- Carries a robot's wheel in two bearings and passes on the gearmotor's torque, 3.2 N m at peak. 800 a year.
- Datum: gearmotor flange, z outward along the axis.
- Gearmotor: pilot up to z = 2; shaft 8 mm, to z = 22; key 3 wide, z = 5 to 15, its top 5.2 from the axis.
- Bearings 15 x 28 x 7 at z = 5 to 12 and 15.5 to 22.5. Loose rings, 18 outside and 3.5 long, lie between them and outside the second.
- Wheel: seats on the outer ring at z = 26; 12 mm hexagon hole, free up to z = 31. An M4 x 12 screw, its head at z = 37.5, holds it.
- Loads at the wheel: 46 N upright plus 50 N sideways at 77.5 mm radius, in all 5.4 N m of bending.
- The gearmotor's shaft must take no bending from the wheel's load.

The shaft may carry none of the wheel's load, so the bore is 8.1 mm and floats on it, and the bearings alone carry the wheel. The key bears on 1.15 x 7 mm of keyway: 3,200 / 4.6 = 700 N gives about 86 MPa, comfortable for 303 stainless. That steel turns well and needs no coating on the journal.

An 18 mm collar stops the first bearing. The journal is 15.012 mm for a light press on both inner rings, then drops to 14.94 where the outer ring slides on.

Lengths decide the clamping. The round part ends at 25.5, 0.5 short of the wheel's seat, and the hexagon at 30.5, so the screw squeezes wheel, rings and bearings against the collar and never bottoms on the hub. It gets 5 mm of thread.

A groove 11.6 mm across lets the broach run out behind the keyway. The keyway's corners, 5.45 mm up and 1.56 to the side, lie on an 11.34 mm circle, so in a groove of 11.2 mm the broach's corners would end 0.07 mm deep in solid steel; this one clears them by 0.13 mm. It leaves a wall of 1.7 mm, where 5.4 N m makes about 25 MPa. The hexagon is milled after turning, 0.08 under size.

CAD program (CadQuery, mm):

```python
"""Hub. Carries the wheel in two bearings; the key of the gearbox shaft turns it."""

from math import cos, radians, tan
import cadquery as cq

TRACK = 280
RIM_HUB_H = 6.5
REGISTER_H = 1.5
BEARING_BORE = 15
BEARING_W = 7
SPACER_L = 3.5
HUB_Z, HUB_BORE, HUB_BORE_END, HUB_HEX, SHOULDER_D = 3.5, 8.1, 23, 12, 18  # the bore floats on the shaft and takes only its torque
KEYWAY_W, KEYWAY_TOP, KEYWAY_END, CHIP_ROOM = 3.12, 5.45, 15.5, (11.6, 2.5)  # the keyway's corners lie on an 11.34 circle
HUB_DRILL = 7.8
HEX_PLAY = 0.08
SLIP_D = 14.94
BREAK = 0.3
LEAD_IN = 0.5
JOURNAL_D = BEARING_BORE + 0.012
BODY_W = 215
HALF = BODY_W / 2
WHEEL_Z = TRACK / 2 - HALF
RIM_SEAT_Z = WHEEL_Z - RIM_HUB_H
SPACER_Z = [RIM_SEAT_Z - SPACER_L - k * (SPACER_L + BEARING_W) for k in (1, 0)]
BEARING_Z = [z - BEARING_W for z in SPACER_Z]
JOURNAL_END, HUB_END = RIM_SEAT_Z - 0.5, WHEEL_Z - REGISTER_H - 0.5  # both stop short, so that the wheel screw clamps rim, spacers and inner rings

r, head, slip = JOURNAL_D / 2, SHOULDER_D / 2, SLIP_D / 2
corner = HUB_HEX / 2 / cos(radians(30))

journal = (
    cq.Workplane("XZ")
    .polyline([(0, HUB_Z), (head - LEAD_IN, HUB_Z), (head, HUB_Z + LEAD_IN), (head, BEARING_Z[0]), (r, BEARING_Z[0]), (r, SPACER_Z[1] - BREAK), (slip, SPACER_Z[1]),
               (slip, JOURNAL_END - BREAK), (slip - BREAK, JOURNAL_END), (0, JOURNAL_END)])
    .close()
    .revolve(360, (0, 0, 0), (0, 1, 0))
)
hexagon = (
    cq.Workplane("XY", origin=(0, 0, JOURNAL_END))
    .polygon(6, (HUB_HEX - HEX_PLAY) / cos(radians(30)))
    .extrude(HUB_END - JOURNAL_END)
)
hex_chamfer = (
    cq.Workplane("XZ")
    .polyline([(HUB_HEX / 2 - BREAK, HUB_END), (corner, HUB_END - BREAK - corner + HUB_HEX / 2), (corner, HUB_END)])
    .close()
    .revolve(360, (0, 0, 0), (0, 1, 0))
)
bore = (
    cq.Workplane("XZ")
    .polyline([(0, HUB_BORE_END + 0.6 + HUB_DRILL / 2 * tan(radians(20))), (0, HUB_Z), (HUB_BORE / 2 + BREAK, HUB_Z), (HUB_BORE / 2, HUB_Z + BREAK), (HUB_BORE / 2, HUB_BORE_END),
               (HUB_DRILL / 2, HUB_BORE_END), (HUB_DRILL / 2, HUB_BORE_END + 0.6)])
    .close()
    .revolve(360, (0, 0, 0), (0, 1, 0))
)
screw_hole = cq.Workplane("XY", origin=(0, 0, HUB_END)).circle(2).extrude(-(HUB_END - HUB_BORE_END + 1))
chip_room = cq.Workplane("XY", origin=(0, 0, KEYWAY_END)).circle(CHIP_ROOM[0] / 2).extrude(CHIP_ROOM[1])  # the broach runs out here
keyway = cq.Workplane("XY").box(KEYWAY_TOP, KEYWAY_W, KEYWAY_END, centered=(False, True, False))

hub = (
    journal.union(hexagon)
    .cut(hex_chamfer)
    .cut(bore)
    .cut(screw_hole)
    .cut(chip_room)
    .cut(keyway)
)

result = hub
```
